- A louvred trim panel in a contrasting colour for the outer side of a toy's engine pod. The toy has a left and a right pod, so 200,000 a year.
- Datum: the panel's centre on the pod's outer face; x along the pod, mm.
- The pod's wall is 1.6 thick. It has a 2.5 hole at x -12 and a 2.7 hole at x 12, both on the centre line. On the other pod the face is mirrored across this line.
- The face is flat for about 9 above and below the centre line, then rounds away at 11 radius.
- The panel is fitted from outside and held from inside the pod, where a 2.2 × 6.5 tapping screw can be driven.
- It sees handling and knocks only, but a child must not pick it off.

A separate piece gives a clean colour edge without masking: it is moulded in ABS, sprayed turquoise all over, and then fitted.

Its shape is the same above and below its centre line, so one mould serves both pods. It is a hollow blister, 48 × 25 mm and 6.5 mm high, with a 1.5 mm skin, and draws straight off its open back.

One screw and one peg fix it. The screw passes the pod's wall and bites 4.9 mm into a 4.6 mm boss, whose pilot stops 1.2 mm under the face. The 2.5 mm peg passes through the other hole and keeps the panel from turning.

At 25 mm wide it overhangs the flat of the pod, so its long edges stand about 0.5 mm off the rounded shoulders. I accept that for a larger patch of colour. Five slots across the top, 0.5 mm deep, make the louvres.

The model, in build123d:

```python
"""Pod insert. A louvred blister, lying on z = 0. It serves both sides."""

import math
from itertools import combinations
from build123d import *

def both(points):
    """Points (x, y, ...) and their images across the centre plane, in order round an outline."""
    return [*points, *((p[0], -p[1], *p[2:]) for p in reversed(points) if p[1])]


PLAN = Plane.XY
DOWN = (0, 0, -1)
THIN = 1.5
SEAM_W, SEAM_DEPTH = 0.8, 0.4  # the panel lines that are moulded into the skins
DRAFT, RIB_DRAFT = 1, 0.6  # upright walls lean by this
SMALL_PILOT = 1.7
SMALL_BOSS = 4.6


def contour(corners, inset=0.0):
    """A closed outline through corners (u, v) or (u, v, radius), drawn inset further in."""
    points = [Vector(c[0], c[1]) for c in corners]
    sense = math.copysign(1, sum(a.cross(b).Z for a, b in zip(points, points[1:] + points[:1])))
    bends = []
    for k, corner in enumerate(corners):
        before, after = (points[k] - points[k - 1]).normalized(), (points[(k + 1) % len(points)] - points[k]).normalized()
        inward = Vector(-before.Y - after.Y, before.X + after.X) * (sense / (1 + before.dot(after)))
        tip, turn = points[k] + inward * inset, math.atan2(before.cross(after).Z, before.dot(after))
        if len(corner) == 2:
            bends.append([tip])
            continue
        radius = max(corner[2] - math.copysign(1, turn) * sense * inset, 0.2)
        reach, bulge = radius * math.tan(abs(turn) / 2), radius * (1 / math.cos(turn / 2) - 1)
        bends.append([tip - before * reach, tip + (after - before).normalized() * bulge, tip + after * reach])
    edges = []
    for bend, following in zip(bends, bends[1:] + bends[:1]):
        if len(bend) == 3:
            edges.append(Edge.make_three_point_arc(*bend))
        edges.append(Edge.make_line(bend[-1], following[0]))
    return Wire(edges)


def lofted(view, sections, inset=0.0):
    """A solid through sections (height, corners) or (height, corners, inset)."""
    wires = [view.offset(s[0]).location * contour(s[1], inset + sum(s[2:])) for s in sections]
    return Solid.make_loft(wires, ruled=True)


def taper(length, draft=DRAFT):
    return abs(length) * math.tan(math.radians(draft))


def prism(view, corners, start, end, draft=DRAFT, inset=0.0):
    """An outline extruded from start to end, narrowing by its draft."""
    return lofted(view, [(start, corners), (end, corners, taper(end - start, draft))], inset)


def peg(view, at, d, start, end, draft=RIB_DRAFT):
    """A round post or hole, d across at start."""
    base = Plane(view.from_local_coords((*at, start)), x_dir=view.x_dir, z_dir=view.z_dir * math.copysign(1, end - start))
    if draft:
        return Solid.make_cone(d / 2, d / 2 - taper(end - start, draft), abs(end - start), base)
    return Solid.make_cylinder(d / 2, abs(end - start), base)


def post(view, at, d, root, top):
    """A boss that is d across at its top and grows toward its root."""
    return peg(view, at, d + 2 * taper(top - root, RIB_DRAFT), root, top)


def pilot(view, at, d, mouth, bottom):
    """A blind hole with a lead-in."""
    step = math.copysign(0.3, bottom - mouth)
    return peg(view, at, d + 0.6, mouth, mouth + step, 45) + peg(view, at, d, mouth + step, bottom)


def dot(a, b):
    return a[0] * b[0] + a[1] * b[1] + a[2] * b[2]


def cross(a, b):
    return a[1] * b[2] - a[2] * b[1], a[2] * b[0] - a[0] * b[2], a[0] * b[1] - a[1] * b[0]


def minus(a, b):
    return a[0] - b[0], a[1] - b[1], a[2] - b[2]


def faceted(corners, wall=0.0, open_to=(), reach=1.0):
    """The convex body with flat facets between corners (x, y, z). With wall: the room inside it, which runs out by reach through the facets that look along open_to."""
    facets, points, faces = [], [], []
    for a, b, c in combinations(corners, 3):
        normal = cross(minus(b, a), minus(c, a))
        if (size := math.hypot(*normal)) > 1e-6:
            for n in ([v / size for v in normal], [-v / size for v in normal]):
                if all(dot(n, minus(p, a)) < 1e-7 for p in corners) and all(dot(n, m) < 1 - 1e-12 for m, _ in facets):
                    is_open = any(dot(n, way) > 0.99 * math.hypot(*way) for way in open_to)
                    facets.append((n, dot(n, a) + (reach if is_open else -wall)))
    for (n, d), (m, e), (k, f) in combinations(facets, 3):
        if abs(volume := dot(n, cross(m, k))) > 1e-9:
            p = [(d * u + e * v + f * w) / volume for u, v, w in zip(cross(m, k), cross(k, n), cross(n, m))]
            if all(dot(q, p) < g + 1e-8 for q, g in facets) and all(math.dist(p, q) > 1e-6 for q in points):
                points.append(p)
    for n, d in facets:
        if len(rim := [p for p in points if abs(dot(n, p) - d) < 1e-7]) > 2:
            mid = [sum(v) / len(rim) for v in zip(*rim)]
            first = minus(rim[0], mid)
            rim.sort(key=lambda p: math.atan2(dot(n, cross(first, minus(p, mid))), dot(first, minus(p, mid))))
            faces.append(Face(Wire.make_polygon(rim)))
    return Solid(Shell(faces))


def rect(u0, u1, v0, v1, *radius):
    return [(u0, v0, *radius), (u1, v0, *radius), (u1, v1, *radius), (u0, v1, *radius)]


def block(x0, x1, y0, y1, z0, z1):
    return Solid.make_box(x1 - x0, y1 - y0, z1 - z0, Plane((x0, y0, z0)))


def bar(a, b, width):
    """The outline of a round-ended bar between the centres a and b."""
    along = (Vector(b) - Vector(a)).normalized() * (width / 2)
    across = Vector(-along.Y, along.X)
    corners = [Vector(a) - along - across, Vector(b) + along - across, Vector(b) + along + across, Vector(a) - along + across]
    return [(c.X, c.Y, width / 2 - 0.05) for c in corners]


def strokes(lines, width=SEAM_W):
    """The outlines of lines (a, b)."""
    return [bar(a, b, width) for a, b in lines]


def seams(view, outlines, start, end, floor):
    """Grooves and sunk panels: what lies within the outlines, outside the body floor."""
    return [prism(view, outline, start, end, 0) - floor for outline in outlines]


def cut(solids):
    add(solids, mode=Mode.SUBTRACT)


blister = both([*[(x, y, z) for x, y in ((-24, 7), (-17, 12.5), (15, 12.5), (24, 6)) for z in (0, 1.5)], (-15, 6, 6.5), (13, 6, 6.5)])
with BuildPart() as insert:
    add(faceted(blister))
    cut(faceted(blister, THIN, [DOWN]))
    cut(seams(PLAN, [*strokes([((-22, y), (-17, y)) for y in (-3.6, -1.2, 1.2, 3.6)]), *[rect(-13, 11, y - 1.5, y + 1.5) for y in (-9.2, 9.2)]], 0, 7, faceted(blister, SEAM_DEPTH)))
    add([post(PLAN, (-12, 0), SMALL_BOSS, 5.5, 0), post(PLAN, (12, 0), 2.5, 5.5, -2)])
    cut([pilot(PLAN, (-12, 0), SMALL_PILOT, 0, 5.3), *[block(x, x + 1.2, -4.5, 4.5, 6, 7) for x in range(-7, 11, 4)]])

result = insert.part
```
